400,000 propellers a year are needed for a beginner's quadcopter. This one turns anticlockwise, seen from above. Heights in mm from the top of the sleeve that drives it.

- The sleeve is round, 3.35 across at its top and about 3.6 at -11.7, where a wider collar begins. Two flats, 2.8 apart at the top, run 5.5 down.
- A 1.4 x 6 mm screw enters the sleeve's top and must go in by at least 3.5.
- Lift: 31 g at 5,600 rpm for about 3 mN·m. Top speed 6,800 rpm.
- A motor housing below reaches up to -13.1, out to a radius of 17.
- The nearest neighbouring rotor's axis is 130.6 away, and the discs must not meet.
- It will hit furniture and fingers.
- Keep it light, for quick response.

A large disc needs less power for the same lift, and 130.6 mm between axes allows a radius of about 65 mm. I take 56.9 mm, which leaves room for bent blades. The ideal hover power is then 1.1 W.

The chord is greatest, about 19 mm, near a radius of 19 mm. The blade's angle falls from about 22° there to about 14° near the tip. The trailing edge hangs lowest at the same place and still passes more than 7 mm over the motor housing.

PP bends in a strike where a stiffer plastic would snap, and it is light. Blades are 0.8 to 1.2 mm thick with edges of 0.5 mm, which a mould can fill and which are kinder to fingers. Two gussets stiffen each root.

A long stem fits over the sleeve with 0.12 mm of play, and its flats take the torque. Under the screw's head lie 2.2 mm of plastic, so the screw enters the sleeve by 3.8 mm.

The part in CadQuery (millimetres):

```python
"""Propeller A. It turns about z, which points up; the sleeve's top, the brief's zero, is at z = 51."""

import math
import cadquery as cq

DRAFT = 1.0
FINE_DRAFT = 0.8
SMALL_HOLE = 1.6
SLEEVE_KEY_D = 3.55
SLEEVE_FLATS = 2.8
SLEEVE_KEY_Z = 45.5
SLEEVE_TOP = 51
STEM_D, STEM_Z, HUB_LOW, HUB_TOP, BLADE_Z, PROP_SEAT_Z = 5.4, 39.4, 51.3, 54.6, 53.9, 53.2
PROP_R = 56.8
LEADING = [(0, 2.6, 0), (17.5, 7.9, 24), (36, 5.9, 100), (PROP_R - 0.6, 4.6, 3.4)]
TRAILING = [(0, -2.6, 0), (18, -11.8, 11), (36, -7.6, 100), (PROP_R - 0.6, -3.9, 3.4)]
DROOP = [(0, 0), (6, 2.3), (12, 5.6), (18, 8), (24, 7.6), (30, 6.3), (36, 5.2), (42, 4.1), (48, 3.1), (54, 2.3), (60, 1.7)]
HUB = [(7, 0, 1.8), (0, 4.7, 4.5), (-7, 0, 1.8), (0, -4.7, 4.5)]
BLADE_THICK, BLADE_EDGE = [(0, 1.2), (12, 1), (24, 0.85), (60, 0.8)], 0.5  # along the blade, and at its edges
GUSSET_ANGLE, GUSSET_PITCH, GUSSET_THICK, GUSSET_REACH = -33, 1.6, 0.6, 6.6


def lean(height, draft=DRAFT):
    return abs(height) * math.tan(math.radians(draft))


def plan(corners, z=0):
    """A closed outline at height z from corners (x, y, radius)."""
    points = [cq.Vector(x, y, 0) for x, y, _ in corners]
    outline = cq.Workplane("XY", origin=(0, 0, z))
    for k, point in enumerate(points):
        radius = corners[k][2]
        a = (point - points[k - 1]).normalized()
        b = (points[(k + 1) % len(points)] - point).normalized()
        turn = a.getAngle(b)
        run, rise = radius * math.tan(turn / 2), radius * (1 / math.cos(turn / 2) - 1)
        start, middle, end = point - a * run, point + (b - a).normalized() * rise, point + b * run
        outline = outline.lineTo(start.x, start.y) if k else outline.moveTo(start.x, start.y)
        if radius:
            outline = outline.threePointArc((middle.x, middle.y), (end.x, end.y))
    return outline.close()


def pin(d, z0, z1, draft=0):
    """A boss or bore of diameter d at its tip z0, widening by its draft to its root z1."""
    profile = [(0, z0), (d / 2, z0), (d / 2 + lean(z1 - z0, draft), z1), (0, z1)]
    return cq.Workplane("XZ").polyline(profile).close().revolve(360, (0, 0, 0), (0, 1, 0))


def between(table, x):
    """The value at x in a table of (x, value, ...) rows."""
    a, b = next(((a, b) for a, b in zip(table, table[1:]) if x <= b[0]), table[-2:])
    return a[1] + (b[1] - a[1]) * (x - a[0]) / (b[0] - a[0])


def sleeve_key(play):
    """The sleeve's upper part, whose two flats drive the propeller, so that its screw takes no torque."""
    d = SLEEVE_KEY_D + play
    flat, low = (SLEEVE_FLATS + play) / 2, SLEEVE_KEY_Z + play
    side = [(flat, SLEEVE_TOP), (4, SLEEVE_TOP), (4, low), (flat + lean(SLEEVE_TOP - low, FINE_DRAFT), low)]
    beside = cq.Workplane("XZ").polyline(side).close().extrude(4, both=True)
    return pin(d - 0.2, SLEEVE_TOP, STEM_Z - 0.1, 0.55).cut(beside).cut(beside.mirror("YZ"))


def blade_point(r, s, side):
    """A point of a blade's upper (side 1), middle (0) or lower (-1) surface, s of the way from its leading to its trailing edge, and on past both."""
    front, back, along = between(LEADING, r), between(TRAILING, r), min(max(s, 0), 1)
    droop = between(DROOP, r) * (along ** 1.7 if s < 1 else 1 + 0.85 * (1 - math.exp(2 * (1 - s))))
    slope = 1.7 * between(DROOP, r) * along ** 0.7 / (front - back)
    thick = (BLADE_EDGE + (between(BLADE_THICK, r) - BLADE_EDGE) * math.sin(math.pi * along ** 0.8) ** 0.35) * math.hypot(1, slope)
    return cq.Vector(r, front - s * (front - back), BLADE_Z - 0.55 - droop + side * thick / 2)


def blade_sheet(depth=0):
    """The twisted aerofoil that a blade's plan is cut from or, with a depth, all that lies so far under its middle surface."""
    sections = []
    for r, _ in DROOP:
        top, low = ([blade_point(r, k / 8, side * (not depth)) - cq.Vector(0, 0, depth * (side < 0)) for k in range(-2, 11)] for side in (1, -1))
        curves = [cq.Edge.makeSpline(points, parameters=list(range(len(points)))) for points in (top, low)]
        sections.append(cq.Wire.assembleEdges([curves[0], cq.Edge.makeLine(top[-1], low[-1]), curves[1], cq.Edge.makeLine(low[0], top[0])]))
    return cq.Workplane(obj=cq.Solid.makeLoft(sections))


def screw_recess():
    return pin(3.2, PROP_SEAT_Z, HUB_TOP, 6)


def make_blade():
    blade = blade_sheet()
    # two gussets from the hub onto the blade's root
    side = [(3, HUB_LOW), (GUSSET_REACH, HUB_LOW), (GUSSET_REACH, HUB_LOW + 1.1), (4.4, HUB_TOP - 0.6), (3, HUB_TOP - 0.6)]
    under = blade_sheet(5)
    for y in (-GUSSET_PITCH / 2, GUSSET_PITCH / 2):
        gusset = (
            cq.Workplane("XZ", origin=(0, y, 0))
            .polyline(side)
            .close()
            .extrude(GUSSET_THICK / 2, both=True)
            .rotate((0, 0, 0), (0, 0, 1), GUSSET_ANGLE)
        )
        blade = blade.union(gusset.cut(under))
    outline = plan(TRAILING + [(PROP_R + 0.2, 0.3, 4)] + LEADING[::-1], 30).extrude(30)
    return blade.intersect(outline).cut(cq.Workplane("XY", origin=(-0.25, 0, 45)).box(1.5, 8, 30))


def make_propeller_a():
    """Turns anticlockwise seen from above: front right and rear left."""
    blade = make_blade()
    hub = plan(HUB, HUB_LOW).extrude(HUB_TOP - HUB_LOW, taper=DRAFT).faces(">Z").edges().chamfer(0.4)
    return (
        blade.union(blade.rotate((0, 0, 0), (0, 0, 1), 180))
        .union(hub)
        .union(pin(STEM_D - 0.1, STEM_Z, HUB_LOW, FINE_DRAFT))
        .cut(sleeve_key(0.12))
        .cut(pin(SMALL_HOLE, SLEEVE_TOP, HUB_TOP))
        .cut(screw_recess())
    )


result = make_propeller_a()
```
